This is the bottom rail of the fence on one side of a palletizing cell, welded between two posts of 150 mm square tube whose facing sides are 1,850 mm apart. Nine upright bars, each 25 mm square, stand on it 620 mm above the floor, the first 125 mm from a post and the rest every 200 mm, on a line 30 mm outside the posts' centres; nothing may stand out past the posts' outer faces, 75 mm from those centres. Somebody will step on it sooner or later, so reckon with 1,000 N in the middle, and with 40 pieces a year in a dry, dusty hall.

A rail that carries light bars and now and then a boot can be plain tube. I take 60 x 60 x 2.5 mm in S235, sawn square to 1,850 mm, with no holes: bars, mesh and posts are welded to it.

With its centre under the bars, the tube reaches 60 mm out from the posts' centres. That leaves 15 mm to the posts' outer faces, enough for a weld that doesn't stand proud. The bars have 17.5 mm of flat or corner on either side, so they needn't be placed finely across the rail.

A load of 1,000 N in the middle gives 1,000 x 1,850 / 4 = 463 N m. On a section modulus of about 10.1 cm³ this is 46 MPa, and the rail sags about 2 mm even if its ends are taken as hinged.

Rails and bars alone don't keep people out. Under the rail 560 mm stand open, enough to crawl through, and the 175 mm between the bars let an arm in, while a lifting table moves up and down 100 mm behind the rail. So I ask the fence's designer for steel mesh of 3 mm wire with square holes of 25 mm at most, 1,820 mm high, reaching from 20 mm above the floor to 20 mm past the top of the bars, where another rail lies flush with this one. It is welded to the outside of both rails, to the posts, and along its foot to a 40 x 40 x 3 mm tube from post to post, so that nobody can push it in: 1,000 N in the middle of that tube give 463 N m on 4.7 cm³, or 99 MPa. From the mesh to the table it is 60 + 100 = 160 mm, and ISO 13857 asks for 120 mm behind square holes of this size. The crossed wires stand 6 mm out from the rail, within the 15 mm to the posts' outer faces. Mesh and foot tube are pieces of their own, and this rail's flat outer side takes the mesh as it is. Until both are in, the cell mustn't run.

The part in build123d (millimetres):

```python
"""Side sill, along Y from one post's face. The origin is in the middle of its end, 590 above the floor and 30 outside the posts' centres."""

from build123d import *

CUT = Mode.SUBTRACT


def box(w, h, wall):
    return {"type": "box", "w": w, "h": h, "wall": wall, "r": 2 * wall}


POST = 150
DEPTH = 2000
SILL = box(60, 60, 2.5)


def section(s):
    """The sketch of a stock section."""
    with BuildSketch() as sketch:
        if s["type"] == "box":
            RectangleRounded(s["w"], s["h"], s["r"])
            RectangleRounded(s["w"] - 2 * s["wall"], s["h"] - 2 * s["wall"], s["r"] - s["wall"], mode=CUT)
        elif s["type"] == "rect":
            Rectangle(s["w"], s["h"])
        elif s["type"] in ("round", "tube"):
            Circle(s["d"] / 2)
            if "wall" in s:
                Circle(s["d"] / 2 - s["wall"], mode=CUT)
        else:
            angle = s["type"] == "angle"
            align = (Align.MIN if angle else Align.CENTER, Align.MIN)
            Rectangle(s["w"], s["h"], align=align)
            with Locations((s["wall"] * angle, s["wall"])):
                Rectangle(s["w"] - 2 * s["wall"] * (not angle), s["h"], align=align, mode=CUT)
    return sketch.sketch


s = SILL
axis = "Y"
length = DEPTH - POST
start = 0

with BuildPart() as p:
    extrude({"X": Plane.YZ, "Y": Plane.ZX, "Z": Plane.XY}[axis].offset(start) * section(s), length)

result = p.part
```
